- Keeps chips and grit out of the guide of a milling machine's quill, and holds a film of oil on it.
- The quill is a ground, hardened cylinder, 179.98 mm in diameter. It slides 80 mm up and down and doesn't rotate.
- Round it lies a groove in the guide: 192 mm in diameter, 5 mm high, open inward through a 183 mm mouth. The groove's lower side is 4 mm above the guide's bottom face.
- Hand feed must stay light, so drag matters.
- Wetted by coolant and oil; replaced in service by hand.
- One per machine, 60 machines a year plus spares.

Felt suits this place: it traps fine grit, soaks up oil and gives it back to the quill, and drags little. With quill and guide apart, it also squeezes by hand through the 183 mm mouth.

The ring is cut from 5 mm sheet, the height of the groove, so it can't rock as the quill reverses. Its bore is cut to the quill's 179.98 mm.

Contact pressure comes from the outside. The ring is 194 mm across, 2 mm more than the groove, so it is pressed inward by 1 mm all round. That keeps it on the quill as the felt wears.

A plain ring with square edges needs no moulding tool, which would not pay for such a small number.

The part in build123d (millimetres):

```python
"""Quill wiper."""

from build123d import *

PLAY = 0.04  # running and sliding fits, off the shaft; ground guides and pilots have half of it
QUILL_D = 180
QUILL_GROUND_D = QUILL_D - PLAY / 2
WIPER_D = 192
FELT_T = 5
FELT_SQUEEZE = 2
UP = (Align.CENTER, Align.CENTER, Align.MIN)
inside = QUILL_GROUND_D
outside = WIPER_D + FELT_SQUEEZE
height = FELT_T
edge = 0

with BuildPart() as ring:
    Cylinder(outside / 2, height, align=UP)
    Hole(inside / 2)
    if edge:
        chamfer(ring.edges().filter_by(GeomType.CIRCLE), edge)

result = ring.part
```
